Wanted: the housing for a hand bolt on a cargo door, 60 a year, used outdoors with gloves.

Datum: the door's front face and its vertical centreline, x toward the free edge, which is at x = 136.5. The bolt slides along x, 12 mm in front of the face, and enters a keeper that begins at x = 139.

The bolt's body is 9.9 mm in diameter. Its 5.4 mm tail leaves the housing on the side away from the keeper and carries a knob, whose face rests on the housing at x = 90 when shut. A 7 mm shoulder, then at x = 104, must stop the bolt after 10 mm of pull. A spring of 9 mm outside diameter, round the bolt, fills x = 94 to 120 when shut and pushes with 10 to 17 N.

The door has M3 holes at x = 97 and 121, 18 mm above and below the bolt's line. A leaning parcel presses the bolt toward the door with 25 N at the keeper.

Bolt, spring and both stops share one line, so one block with one stepped bore guides them all. I mill it from 6061 flat bar and drill the bore on end. A flat-bottomed drill finishes its floor, since a common drill's cone would let the shoulder run 0.9 mm too far.

The bore is 10.1 mm and 41 mm deep, open toward the keeper, with a chamfered mouth that lets the bolt in easily. A 4 mm wall closes the other end. It seats the spring and catches the shoulder after exactly 10 mm, while the knob stops against its outside. The tail's hole is 5.6 mm: free for the tail, too small for the 7 mm shoulder.

The barrel is 15 mm wide, which leaves 2.45 mm beside the bore. Its outer edges are rounded to 5 mm for gloved hands.

The flange, 45 x 46 x 3 mm, reaches to x = 135, just inside the door's edge. The 25 N therefore press it onto the door almost directly below the load, and the four M3 screws see little pull. The piece is tumbled and anodised.

The model, in FreeCAD:

```python
"""Bolt case. x runs from its knob end, 90 mm from the door's centreline; y = 0 is the bolt's line, and z rises from the door's front face."""

import FreeCAD as App
import Part
from FreeCAD import Vector

XP = Vector(1, 0, 0)
XN = Vector(-1, 0, 0)
ZN = Vector(0, 0, -1)
CLEAR = {3: 3.4, 4: 4.5, 5: 5.5, 6: 6.6}
LEAD_IN = 0.5

LUG_R = 5
LEAF_SCREWS = 18
CASE_X = (90, 135)
CASE_H = 46
CASE_T = 3
BARREL_W = 15
BOLT_Y = 12
BOLT_D = 10
CASE_END = 4
TAIL_D = 5.4
CASE_SCREWS = [97, 121]


def lead_in(point, way, d):
    """Chamfers the mouth of a bore."""
    return Part.makeCone(d / 2 + LEAD_IN, d / 2 - LEAD_IN, 2 * LEAD_IN, point, way)


def pad(x0, x1, y0, y1, r, height):
    box = Part.makeBox(x1 - x0, y1 - y0, height, Vector(x0, y0, 0))
    corners = [e for e in box.Edges if abs(e.CenterOfMass.z - height / 2) < 0.01]
    return box.makeFillet(r, corners)


def latch_holes(xs, origin):
    return [
        Part.makeCylinder(CLEAR[3] / 2, CASE_T, Vector(x - origin, s * LEAF_SCREWS, CASE_T), ZN)
        for x in xs
        for s in (-1, 1)
    ]


CASE_L = CASE_X[1] - CASE_X[0]
BARREL_H = BOLT_Y + BARREL_W / 2
BORE_D = BOLT_D + 0.1
BORE_MOUTH = Vector(CASE_L, 0, BOLT_Y)

part = pad(0, CASE_L, -CASE_H / 2, CASE_H / 2, 4, CASE_T)
barrel = Part.makeBox(CASE_L, BARREL_W, BARREL_H - CASE_T, Vector(0, -BARREL_W / 2, CASE_T))
part = part.fuse(barrel).removeSplitter()

top_edges = [
    e
    for e in part.Edges
    if abs(e.CenterOfMass.z - BARREL_H) < 0.01 and abs(abs(e.CenterOfMass.y) - BARREL_W / 2) < 0.01
]
part = part.makeFillet(LUG_R, top_edges)

for hole in latch_holes(CASE_SCREWS, CASE_X[0]):
    part = part.cut(hole)
part = part.cut(Part.makeCylinder(BORE_D / 2, CASE_L - CASE_END, BORE_MOUTH, XN))
part = part.cut(Part.makeCylinder((TAIL_D + 0.2) / 2, CASE_END, Vector(0, 0, BOLT_Y), XP))
part = part.cut(lead_in(BORE_MOUTH, XN, BORE_D))

result = part.removeSplitter()
Part.show(result)
```
